- An underwater robot is brought to its floating weight by adding or removing these plates. Twenty a year.
- Each step should be under 100 g.
- Seat: a flat face with an M5 stud, closed by a 10 mm washer and lock nut. Datum: the stud's centre.
- Front stack: about 1.5 kg, inside a dry dome of 110 mm inner radius, centred 52 mm above the stud and 5 mm behind the seat. Usable stud height is 60 mm. Free room is 39 mm above the stud, 34 below and 38 to each side.
- Rear stack: three plates, in fresh water. A connector begins 37 mm to one side.
- Handled with bare, wet hands.

The front stack decides the material. It needs 1.5 kg within 60 mm of stud. A plate of 64 x 60 mm fills most of the free area, and in stainless steel 3 mm thick it weighs 3,761 mm² × 3 mm × 8 g/cm³ = 90 g. Seventeen make 1.53 kg in 51 mm. In aluminium the full 60 mm would give only 0.6 kg.

Type 316 also bears the wet place at the stern, so one plate serves both stacks.

The outline is flat, so it is laser-cut from sheet and needs no further machining. Corners of 8 mm leave about 2.4 mm to the dome even at the full 60 mm of stud, where square ones would leave 0.6 mm. Tumbling takes the burr off for bare hands. A single 5.5 mm hole in the middle slips over the stud, and the nut clamps any number of plates.

The model, in build123d:

```python
"""Trim plate. One from each end lightens the boat by 170 g and leaves it level; the nut clamps any number."""

from build123d import *

TRIM_SIZE, TRIM_T = (64, 60), 3  # 90 g a plate
METRIC = {3: (0.5, 3.4, 5.5, 2.5), 4: (0.7, 4.5, 7, 3), 5: (0.8, 5.5, 8.5, 4), 6: (1, 6.6, 10, 5), 8: (1.25, 9, 13, 6)}

with BuildPart() as plate:
    with BuildSketch():
        RectangleRounded(*TRIM_SIZE, 8)
        Circle(METRIC[5][1] / 2, mode=Mode.SUBTRACT)
    extrude(amount=TRIM_T)

result = plate.part
```
